- Right half of the collar that hides the neck joint of a walking toy cat, between its turning head and its torso.
- Datum: the cat's mid-plane; y runs rearward, z up from the floor.
- The left half meets it on the mid-plane.
- Neck axis: through y -30.7, z 106, leaning 30 degrees forward. The head turns 35 degrees each way. Its underside reaches 25.4 mm from the axis at 30.6 mm below that point, and 13.6 mm at 34.7 mm below.
- Torso skin, half width and top: 22.8 and z 67 at y -21.3; 25.4 and z 74.6 at y -8; 25.4 and z 80.8 at y 8.
- The torso has a boss at y -20.5, z 65.3, its face 21.5 mm to the right, with a 1.8 mm pilot for a 2.3 x 8 screw.
- A speaker ring, 30.4 mm across, is centred at y -37.2, z 46.3 and faces 16 degrees downward.
- The right foreleg's hub is a barrel 21 mm across, its inner face 26.7 mm to the right. Its centre is at y -2 and rides between z 61.2 and 66.2 as the cat walks.
- A saddle covers the torso's back. On the mid-plane its front edge is at y 24.8, z 84.
- Children grip it, and the toy is dropped from 850 mm.
- 100,000 a year.

The head must turn freely, yet the gap below it should look small. So the top is a shallow dish, 1.9 mm deep, which narrows from 25.3 to 22.3 mm radius under the round head. Outside the dish the top falls away at 20 degrees.

The half is moulded in ABS with a wall of 1.3 mm and drawn sideways from the mid-plane, so it needs no slide. Its lower side follows the torso with 0.05 mm of clearance, and its front is cut to 30.5 mm round the speaker ring.

One screw pulls it onto the torso's boss, and glue joins it to the left half. A tube of 7.4 mm holds the head in a 4.8 mm well over a 1.5 mm floor, which leaves 6.5 mm of the screw in the boss. The gate sits in a pocket 0.5 mm deep in the seam face, so its scar can't hold the halves apart.

The model, in FreeCAD:

```python
"""Right collar."""

import math

import FreeCAD as App
import Part
from FreeCAD import Vector

DRAFT = 0.7
SEAM_GAP = 0.05  # to the torso's skin
SCREW_HOLE = 2.5
SCREW_WELL = 4.8
TUBE_D = 7.4
TUBE_FLOOR = 1.5
GATE_POCKET = (2.6, 0.5)  # only the depth, 0.5, is used here: the scar of the gate lies under the faces round it
HEAD_AT, NECK_LEAN = (-30.7, 106), 30
COLLAR = [(-30, 26.4, 29, 27, 0.05, 0.05), (-37, 27.4, 31.8, 31.5, 0.065, 0.09), (-44, 27.9, 33.8, 35.5, 0.065, 0.115),
          (-51, 28, 35, 39, 0.065, 0.12), (-58, 28.1, 36, 41, 0.065, 0.12)]
COLLAR_TOP, COLLAR_DISH, COLLAR_FALL = -31.3, (25.3, 22.3, 1.9), 20  # dish: radius at the rim and at the hole, depth; the top falls outward by this angle
COLLAR_HEM = [(-44, 42), (-32, 49.3), (-26.5, 52.5), (-21.7, 56.5), (-17.5, 62.2), (-14, 69),
              (-10, 76), (-4.5, 80.2), (2, 81.3), (8, 79.8), (12.3, 75.5)]
COLLAR_NAPE = [(20.4, 77), (24.4, 84), (26, 96)]
DISH_AT = (0, -1)
COLLAR_SCREW, COLLAR_SCREW_X = (-20.5, 65.3), 21.5
COLLAR_GATE = (24.7, -33, 1.9)  # a pocket in the seam face of the rim: y, z and diameter
TORSO = [(-33.4, 0, 49, 49, 0.03, 0.03), (-29.8, 14.2, 35.5, 61, 0.04, 0.04), (-21.3, 22.8, 24.6, 67, 0.06, 0.05),
         (-8, 25.4, 20.6, 74.6, 0.08, 0.06), (8, 25.4, 19.8, 80.8, 0.09, 0.07), (24, 24.9, 21, 83, 0.09, 0.075),
         (40, 24.3, 25, 82.6, 0.09, 0.08), (52.8, 22.6, 31.6, 79.8, 0.08, 0.08), (62.2, 15.2, 41, 73.2, 0.06, 0.06),
         (66.5, 0, 57.5, 57.5, 0.04, 0.04)]
GRILLE_AT, GRILLE_TILT = (-37.2, 46.3), 16
RING_D = 30.4
RING_DEPTH = 11
SIDE = App.Placement(Vector(0, 0, 0), App.Rotation(Vector(1, 1, 1), 120))  # sketches in (y, z), heights along +x
NECK = App.Placement(Vector(0, *HEAD_AT), App.Rotation(Vector(1, 0, 0), NECK_LEAN))
CHEST = App.Placement(Vector(0, *GRILLE_AT), App.Rotation(Vector(1, 0, 0), 90 + GRILLE_TILT))


def slope(degrees):
    return math.tan(math.radians(degrees))


def polar(centre, radius, degrees):
    return centre[0] + radius * math.cos(math.radians(degrees)), centre[1] + radius * math.sin(math.radians(degrees))


def heading(a, b):
    return math.degrees(math.atan2(b[1] - a[1], b[0] - a[0]))


def eased(values, level=(False, False)):
    """A cubic curve through the values, as a function of their number. A level end has no slope."""
    m = [0.0] * len(values)
    for _ in range(25):
        m[0] = 0 if level[0] else (3 * (values[1] - values[0]) - m[1]) / 2
        for i in range(1, len(m) - 1):
            m[i] = (3 * (values[i + 1] - values[i - 1]) - m[i - 1] - m[i + 1]) / 4
        m[-1] = 0 if level[1] else (3 * (values[-1] - values[-2]) - m[-2]) / 2

    def at(place):
        i = min(int(place), len(m) - 2)
        t = place - i
        return (1 + 2 * t) * (1 - t) ** 2 * values[i] + t * (1 - t) ** 2 * m[i] + t * t * (3 - 2 * t) * values[i + 1] + t * t * (t - 1) * m[i + 1]
    return at


def distances(points):
    """The length of the way to each of the points."""
    run = [0.0]
    for a, b in zip(points, points[1:]):
        run.append(run[-1] + math.dist(a, b))
    return run


def shifted(points, by):
    """The points moved sideways, to the right of their direction."""
    n = len(points)
    near = [(points[max(i - 1, 0)], points[min(i + 1, n - 1)]) for i in range(n)]
    return [polar(p, by, heading(a, b) - 90) for p, (a, b) in zip(points, near)]


def spline(points, parameters, closed=False):
    curve = Part.BSplineCurve()
    curve.interpolate(Points=points, PeriodicFlag=closed, Parameters=parameters)
    return curve.toShape()


def hemmed(curve, corners, grow=0.0):
    """Outline maker: a smooth curve, closed by straight lines through the corners; anticlockwise."""
    def make(more, z):
        moved = shifted(curve, grow + more)
        rest = [Vector(*p, z) for p in (moved[-1], *(shifted([curve[-1], *corners, curve[0]], grow + more)[1:-1]), moved[0])]
        return Part.Wire([spline([Vector(*p, z) for p in moved], distances(curve)),
                          *(Part.LineSegment(a, b).toShape() for a, b in zip(rest, rest[1:]))])
    return make


def oblong(centre, w, h):
    """Outline maker: a rectangle."""
    return lambda more, z: Part.makePolygon([Vector(centre[0] + i * (w / 2 + more), centre[1] + j * (h / 2 + more), z)
                                             for i, j in ((-1, -1), (1, -1), (1, 1), (-1, 1), (-1, -1))])


def prism(outline, tip, root, plane):
    """The outline at height tip, growing by the draft toward root."""
    wires = [outline(0, tip), outline(abs(root - tip) * slope(DRAFT), root)]
    return Part.makeLoft(wires, True, True).transformed(plane.toMatrix())


def peg(at, tip, root, d, plane, draft=DRAFT):
    """A round peg or hole of diameter d at height tip, growing by the draft toward root."""
    length = abs(root - tip)
    cone = Part.makeCone(d / 2, d / 2 + length * slope(draft), length, Vector(*at, tip), Vector(0, 0, root - tip))
    return cone.transformed(plane.toMatrix())


def bore(at, start, end, d, plane):
    cylinder = Part.makeCylinder(d / 2, abs(end - start), Vector(*at, start), Vector(0, 0, end - start))
    return cylinder.transformed(plane.toMatrix())


def sections(rows, ends, points=32):
    """Rings of points through rows (s, u0, u, u1, v0, v, v1, fullness on the v0 side and on the v1 side); an end marked True closes to a dome."""
    middles = [eased([r[k] for r in rows], ends) for k in (0, 2, 5, 7, 8)]
    reaches = [eased([abs(r[k] - r[mid]) for r in rows]) for k, mid in ((1, 2), (3, 2), (4, 5), (6, 5))]
    first, last, count = 0.14 * ends[0], len(rows) - 1 - 0.14 * ends[1], 2 * len(rows)
    rings = []
    for i in range(count):
        s, u, v, k0, k1, u0, u1, v0, v1 = (f(first + (last - first) * i / (count - 1)) for f in middles + reaches)
        fine = []
        for j in range(361):
            a = math.radians(180 + j)
            c, n = math.cos(a), math.sin(a)
            full = 1 + (k1 if n > 0 else k0) * (2 * c * n) ** 2
            fine.append((u + (u1 if c > 0 else u0) * c * full, v + (v1 if n > 0 else v0) * n * full))
        run = distances(fine)
        ring = []
        for k in range(points):
            d = run[-1] * k / points
            j = sum(r <= d for r in run) - 1
            t = (d - run[j]) / (run[j + 1] - run[j])
            ring.append((s, *(a + (b - a) * t for a, b in zip(fine[j], fine[j + 1]))))
        rings.append(ring)
    return rings


def lofted(rings, ends, offset):
    """The solid through rings of points, with its skin moved outward by offset."""
    rings, n = [[Vector(*p) for p in ring] for ring in rings], len(rings[0])
    across = lambda ring: ring[n // 2:] + ring[:n // 2]
    padded = [across(rings[0]) if ends[0] else rings[0], *rings, across(rings[-1]) if ends[1] else rings[-1]]
    middle = lambda ring: sum(ring, Vector()) / n

    def normal(i, j):
        before, ring, after = padded[i:i + 3]
        way = Vector()
        if after is not ring:
            way = way + (after[j] - ring[j]).normalize()
        if before is not ring:
            way = way + (ring[j] - before[j]).normalize()
        return way.cross(ring[(j + 1) % n] - ring[j - 1]).normalize()

    waist = len(rings) // 2
    outward = math.copysign(offset, normal(waist, 0).dot(rings[waist][0] - middle(rings[waist])) * offset)
    moved = [[p + normal(i, j) * outward for j, p in enumerate(ring)] for i, ring in enumerate(rings)]
    for i in (0, -1):
        flat = (rings[i][0] - rings[i][n // 2]).cross(rings[i][n // 4] - rings[i][-n // 4]).normalize()
        centre = middle(moved[i])
        moved[i] = [p - flat * (p - centre).dot(flat) for p in moved[i]]
    parameters = [float(j) for j in range(n + 1)]
    return Part.makeLoft([Part.Wire([spline(ring, parameters, True)]) for ring in moved], True, False, False, 8)


def collar(offset=0.0):
    ends = (False, False)
    rings = sections([(z, -w, 0, w, -front, 0, back, k0, k1) for z, w, front, back, k0, k1 in COLLAR], ends)
    return lofted([[(x, y, z) for z, x, y in ring] for ring in rings], ends, offset).transformed(NECK.toMatrix())


def torso(offset=0.0):
    ends = (True, True)
    rings = sections([(y, -w, 0, w, low, (low + top) / 2, top, k0, k1) for y, w, low, top, k0, k1 in TORSO], ends)
    return lofted([[(x, y, z) for y, x, z in ring] for ring in rings], ends, offset)


def ring_seat(depth=SEAM_GAP):
    return bore((0, 0), 8, -RING_DEPTH - depth, RING_D + 0.1, CHEST)


def collar_cap(top):
    """All below a height on the neck axis; its top falls away from the seam, for the draft."""
    return prism(oblong((0, top - 30.5), 130, 60), 40, -1, NECK * SIDE)


def collar_dish():
    rim, hole, depth = COLLAR_DISH
    # drawn downward, so that the seams of the round faces lie at -x, outside the half
    cone = Part.makeCone(rim, hole, depth, Vector(*DISH_AT, COLLAR_TOP), Vector(0, 0, -1)).transformed(NECK.toMatrix())
    return cone.fuse([bore(DISH_AT, -10, COLLAR_TOP, 2 * rim, NECK),
                      bore(DISH_AT, COLLAR_TOP - depth, COLLAR_TOP - 6, 2 * hole, NECK)])


def collar_well():
    return peg(COLLAR_SCREW, COLLAR_SCREW_X + TUBE_FLOOR, 35, SCREW_WELL, SIDE)


def collar_gate():
    at = NECK.multVec(Vector(GATE_POCKET[1], *COLLAR_GATE[:2]))
    return peg((at.y, at.z), GATE_POCKET[1], -1, COLLAR_GATE[2], SIDE)


def collar_half():
    hem = prism(hemmed(COLLAR_HEM[::-1], [(-44, 20), (50, 20), (50, 96), *COLLAR_NAPE[::-1]], -0.3), -1, 35, SIDE)
    crown = peg(DISH_AT, COLLAR_TOP, COLLAR[-1][0] - 1, 2 * COLLAR_DISH[0] + 1.4, NECK, 90 - COLLAR_FALL)
    half = collar().common(crown).common(Part.makeBox(100, 200, 200, Vector(0, -100, 0)))
    half = half.cut(collar(-1.3).common(collar_cap(COLLAR_TOP - COLLAR_DISH[2] - 1.2)))
    tube = peg(COLLAR_SCREW, COLLAR_SCREW_X, 35, TUBE_D, SIDE).common(collar(-0.9))
    half = half.fuse(tube).removeSplitter()
    half = half.cut([collar_well(), bore(COLLAR_SCREW, 15, 30, SCREW_HOLE, SIDE)])
    half = half.cut([hem, collar_dish(), ring_seat(depth=2), collar_gate()])
    return half.cut(torso(SEAM_GAP)).removeSplitter()


piece = collar_half()

result = piece.mirror(Vector(0, 0, 0), Vector(1, 0, 0))
Part.show(result)
```
